The tie rod between a haul truck's front wheels is a tube, 120 mm outside and 80 mm inside. At one end it has to be joined to an eye cut from 50 mm plate, whose flat end is 120 mm wide and stands square across the tube's axis. We need the piece between them.

Taking the tube's end as datum, the eye's end face lies 60 mm beyond it, on the same axis. In a hard stop with a full load the rod is pulled or pushed with 620 kN, again and again over the truck's life. Mud and water reach the joint, and the tube must be shut. One a truck, 150 a year.

If the eye were welded straight to the tube, the 50 mm plate would touch the ring of steel in only two patches, about 2100 mm² in all. At 620 kN that is 295 MPa in a weld that is loaded both ways. A solid face lets the eye be welded over its full end, about 5800 mm², and brings this down to 107 MPa.

So the piece is solid, 120 mm in diameter like the tube, and its flat face lies 60 mm beyond the tube's end. On the other side the tube's own ring, 6283 mm², is butt welded to it and sees 99 MPa.

Both figures need welds that go right through. Against a square shoulder a weld would fuse only a few millimetres of the tube's 20 mm wall, so the shoulder is turned back 6 mm at the spigot and slopes from there at 45°, to 27 mm at the rim. The tube's end stays square. Nothing stops the plug in the tube, so it is tacked with its flat face 60 mm from the tube's end.

The eye's designer is asked to bevel the eye's end at 45° from both faces to its middle. This bevel reaches 25 mm back and would cut into the eye's two 8.5 mm clamping holes, which lie 25 mm from that end, so they are to move to 50 mm. The root is gouged clean before the second side is welded.

A spigot 78 mm in diameter enters the tube by 40 mm, with 2 mm of play. It centres the plug and backs the root of the weld; a 1 mm chamfer leads it in.

Everything is round, so it is turned from S355 bar, which welds readily to the tube and the eye.

The model, in build123d:

```python
"""Tie plug. Shuts the tube, and gives the eye a solid face for a full butt weld."""

import math
from build123d import *

LEAD_IN = 1


def sketch(points, plane=Plane.XY):
    with BuildSketch(plane) as face:
        if all(len(p) == 2 for p in points):
            Polygon(*points, align=None)
        else:
            with BuildLine():
                for a, b in zip(points, points[1:] + points[:1]):
                    RadiusArc(a[:2], b[:2], -b[2]) if len(b) == 3 else Line(a[:2], b[:2])
            make_face()
    return face.sketch


def drill(holes):
    """The metal that such holes take away."""
    return [Solid.make_cylinder(d / 2, depth, Plane(mouth, z_dir=way)) for mouth, way, d, depth in holes]


def turned(outline, holes=()):
    """An outline of (radius, z) turned about z."""
    with BuildPart() as part:
        revolve(sketch(outline, Plane.XZ), Axis.Z)
        if holes:
            add(drill(holes), mode=Mode.SUBTRACT)
    return part.part


def pilot(d, root, tip):
    """The outline of a spigot from its root to its chamfered tip."""
    return [(d / 2, root), (d / 2, tip - math.copysign(LEAD_IN, tip - root)), (d / 2 - LEAD_IN, tip)]


TIE_TUBE = ("tube", 120, 20)
TIE_PLUG_L, TIE_SPIGOT, TIE_SPIGOT_L = 60, 78, 40  # the spigot backs the tube's butt weld
WELD_ROOT = 6  # from the tube's end to the shoulder, at the spigot
WELD_RIM = WELD_ROOT + (TIE_TUBE[1] - TIE_SPIGOT) / 2  # the shoulder slopes at 45 degrees
length = TIE_PLUG_L

result = turned([(0, -TIE_SPIGOT_L), *pilot(TIE_SPIGOT, WELD_ROOT, -TIE_SPIGOT_L)[::-1], (TIE_TUBE[1] / 2, WELD_RIM), (TIE_TUBE[1] / 2, length), (0, length)])
```
